This is the bladed half of a small suction fan for a robot vacuum: 15,000 rpm, aiming at 850 Pa. Heights are from the rear face of your part, which sits 3 mm in front of the casing's back plate. Two motor screw heads come within 0.9 mm of that face.

The motor's knurled shaft is 2.3 mm across and ends at 7 mm. It gives 5 mN m in steady running and up to 25 mN m at the start. A separate ring, 20 mm inside and 48 mm outside, will be welded onto the front. Its rear face lies at 7.9 mm, and it will have grooves 0.4 mm deep to your blades' plan. The casing's wall comes as near as 25.6 mm to the axis, and its scrolls open in the sense of rotation: counter-clockwise, seen from the front. The air is filtered but warm from the motor. We make 300,000 a year.

Pressure comes from rim speed, so I use the radius the casing allows: 24 mm, with 1.6 mm to the wall. At 15,000 rpm the rim runs at 37.7 m/s, and 1.2 x 37.7² is 1700 Pa, of which half is wanted.

Seven blades curve backward, with their outer ends trailing the inner by 59 degrees. They are 1.5 mm thick at the foot and taper by 1 degree a side, so the tool pulls straight off them. They stand 6.9 mm above a 1.4 mm disc, and their tips enter the ring's grooves by 0.4 mm.

Glass-filled nylon stays stiff when warm and can be welded. Spinning stress is about 1360 x 37.7² = 1.9 MPa, which is little. The hub is 6 mm long, with a curved flank that turns the air outward. The flank's arc passes through a height of 3.1 mm at 4 mm radius, so it narrows all the way up and has 2.5 degrees of draft at its top. Through 2.6 mm it would have a waist: its radius would be 2.94 mm at a height of 5.3 mm but 3 mm at the top, so the tool would catch there by 0.06 mm all round, and stiff glass-filled nylon should not be forced past it. Its bore is 2.26 mm, so that the shaft's knurl bites, and a small cone leads the shaft in.

The part in build123d (millimetres):

```python
"""Impeller."""

import math
from build123d import *

DRAFT, RIB_DRAFT = 1, 0.6
GRIP = 0.04
IMPELLER_R = 24
EYE_R = 10
BLADES = 7
BLADE_H = 6.5
DISC_T = 1.4
BLADE_GROOVE = 0.4
FAN_SHAFT = 2.3


def lean(height, angle=DRAFT):
    return abs(height) * math.tan(math.radians(angle))


def polar(r, angle):
    return r * math.cos(math.radians(angle)), r * math.sin(math.radians(angle))


def sketch(*path):
    """A closed outline: (x, y) is a corner, (x, y, r) a rounded one, ((x, y), (x, y)) an arc through the first point to the second."""
    is_arc = lambda p: isinstance(p[0], tuple)
    ends = [p[1] if is_arc(p) else p[:2] for p in path]
    edges = [Edge.make_three_point_arc(a, p[0], b) if is_arc(p) else Edge.make_line(a, b) for a, b, p in zip(ends[-1:] + ends, ends, path)]
    face = Face(Wire(edges))
    for x, y, r in (p for p in path if len(p) == 3 and p[2] > 0):
        face = face.fillet_2d(r, [face.vertices().sort_by_distance((x, y, 0))[0]])
    return face if face.normal_at().Z > 0 else Face(Wire([e.reversed() for e in face.outer_wire().order_edges()[::-1]]))


def turned(face, angle):
    return face.rotate(Axis.Z, angle)


def prism(face, z0, z1, draft=DRAFT, on=Plane.XY):
    """The sketch, lying at z0, drawn out to z1 and narrowing on its way."""
    if z1 < z0:
        upright = prism(face, -z0, -z1, draft)
        return upright.mirror(Plane.XY).moved(on.location)
    solid = Solid.extrude(face, (0, 0, z1 - z0))
    if draft:
        solid = solid.draft([f for f in solid.faces() if abs(f.normal_at().Z) < 0.5], Plane.XY, draft)
    return solid.moved(on.location * Pos(0, 0, z0))


def pad(faces, z0, z1, draft=DRAFT, on=Plane.XY, mode=Mode.ADD):
    add([prism(face, z0, z1, draft, on) for face in (faces if isinstance(faces, list) else [faces])], mode=mode)


def cone(x, y, d, root, tip, draft=RIB_DRAFT):
    """A round post that is d across at its tip."""
    base = Plane((x, y, root), x_dir=(1, 0, 0), z_dir=(0, 0, tip - root))
    if not draft:
        return Solid.make_cylinder(d / 2, abs(tip - root), base)
    return Solid.make_cone(d / 2 + lean(tip - root, draft), d / 2, abs(tip - root), base)


def holes(points, d, mouth, end, draft=0, on=Plane.XY):
    add([cone(x, y, d, mouth, end, draft).moved(on.location) for x, y in points], mode=Mode.SUBTRACT)


def round_body(*profile, start=0, sweep=360):
    """The (radius, z) profile revolved about z."""
    return Solid.revolve(sketch(*profile).moved(Plane.XZ.location), sweep, Axis.Z).rotate(Axis.Z, start)


def blades(width):
    camber = Edge.make_three_point_arc(polar(EYE_R + 1.6, 0), polar(17, -35), polar(IMPELLER_R - 1.5, -59))
    return [turned(SlotArc(camber, width).face(), 360 * k / BLADES) for k in range(BLADES)]


plans = blades(1.5)
with BuildPart() as part:
    add(round_body((0, 0), (IMPELLER_R, 0), (IMPELLER_R - 0.1, DISC_T), (6, DISC_T), ((4, 3.1), (3, 6)), (0, 6)))  # the hub's flank keeps its draft up to the top
    pad(plans, DISC_T, DISC_T + BLADE_H + BLADE_GROOVE)
    holes([(0, 0)], FAN_SHAFT - GRIP, 0, 6)
    holes([(0, 0)], FAN_SHAFT - GRIP, 0, 0.6, 30)

result = part.part
```
